The face of a medical hand control needs a printed, wipeable skin, 1,000 a year, on a case 178 mm long with half widths of 48 mm at x = -89, 52 at -26, 39 at -14 and 36 at 89, whose edge curves away over the outer 5.6 mm. A clear window, 22 × 70 mm, lies flush in the case at x = -54, over a display opening of 17 × 65 mm. Rubber keys come through the face: eight of 9 × 14 mm at x = -8, 24, 40 and 56, y = ±20, a stop key of 14 × 22 mm at x = 6 and a start key of 10 × 18 mm at x = 32, both on the centre line; all but start stand 1.7 mm above the case, start stands 0.3 mm, and a stray touch mustn't work it.

Thickness does a safety job here. At 0.5 mm the film stands 0.2 mm above the start key, so a palm that brushes the face doesn't press it, while every other key still stands 1.2 mm proud.

The outline is the case's own, set in by 6 mm. That keeps the film on the flat part of the face; on the curved edge its adhesive would lift.

The display cut-out is 17 × 65 mm, as large as the opening below. The film then covers the window's edge by 2.5 mm all round, which hides the joint and helps to hold the window in.

Each key has a round-ended hole 1 mm larger than itself, so 0.5 mm a side, enough for the rubber to move without rubbing.

PET takes print and disinfectant well. A steel-rule die cuts outline and holes in one stroke from self-adhesive sheet.

CAD program (FreeCAD, mm):

```python
"""Keypad overlay."""

import math

import FreeCAD as App
import Part
from FreeCAD import Vector

SIDES = (-1, 1)  # left, right, seen from the front with the display at the top
HAND_OUTLINE = [(-89, 48, 14), (-26, 52, 10), (-14, 39, 10), (89, 36, 12)]  # x, half width, corner radius
LCD_X = -54
LCD_VIEW = (17, 65)
OVERLAY_T = 0.5
KEYS = [(x, s * 20, 9, 14) for x in (-8, 24, 40, 56) for s in SIDES] + [(6, 0, 14, 22), (32, 0, 10, 18)]  # x, y, size; the last two: stop, start


def hand_outline(inset):
    corners = [(Vector(x, -y, 0), r) for x, y, r in HAND_OUTLINE]
    corners += [(Vector(x, y, 0), r) for x, y, r in HAND_OUTLINE[::-1]]
    arcs = []
    for i, (p, r) in enumerate(corners):
        u = (corners[i - 1][0] - p).normalize()
        v = (corners[(i + 1) % len(corners)][0] - p).normalize()
        half = u.getAngle(v) / 2
        bisector = (u + v).normalize()
        center = p + bisector * (r / math.sin(half))
        start = (p + u * (r / math.tan(half)) - center).normalize()
        end = (p + v * (r / math.tan(half)) - center).normalize()
        # the inset shrinks the outer corners and widens the inner ones
        radius = r - inset if v.cross(u).z > 0 else r + inset
        arcs.append((center + start * radius, center - bisector * radius, center + end * radius))
    edges = []
    for i, (a, m, b) in enumerate(arcs):
        edges.append(Part.Arc(a, m, b).toShape())
        edges.append(Part.LineSegment(b, arcs[(i + 1) % len(arcs)][0]).toShape())
    return Part.Face(Part.Wire(edges))


def key_slot(x, y, long, wide):
    r = (long + 1) / 2
    h = (wide + 1) / 2 - r
    a, b = Vector(x + r, y - h, 0), Vector(x + r, y + h, 0)
    c, d = Vector(x - r, y + h, 0), Vector(x - r, y - h, 0)
    wire = Part.Wire([
        Part.LineSegment(a, b).toShape(),
        Part.Arc(b, Vector(x, y + h + r, 0), c).toShape(),
        Part.LineSegment(c, d).toShape(),
        Part.Arc(d, Vector(x, y - h - r, 0), a).toShape(),
    ])
    return Part.Face(wire).extrude(Vector(0, 0, OVERLAY_T))


# hand_outline runs counter-clockwise, so a left turn is an outer corner
outline = hand_outline(6)
overlay = outline.extrude(Vector(0, 0, OVERLAY_T))

window = Part.makeBox(*LCD_VIEW, OVERLAY_T, Vector(LCD_X - LCD_VIEW[0] / 2, -LCD_VIEW[1] / 2, 0))
window = window.makeFillet(1, [e for e in window.Edges if e.BoundBox.ZLength > OVERLAY_T / 2])

overlay = overlay.cut([window] + [key_slot(*key) for key in KEYS])

result = overlay
Part.show(result)
```
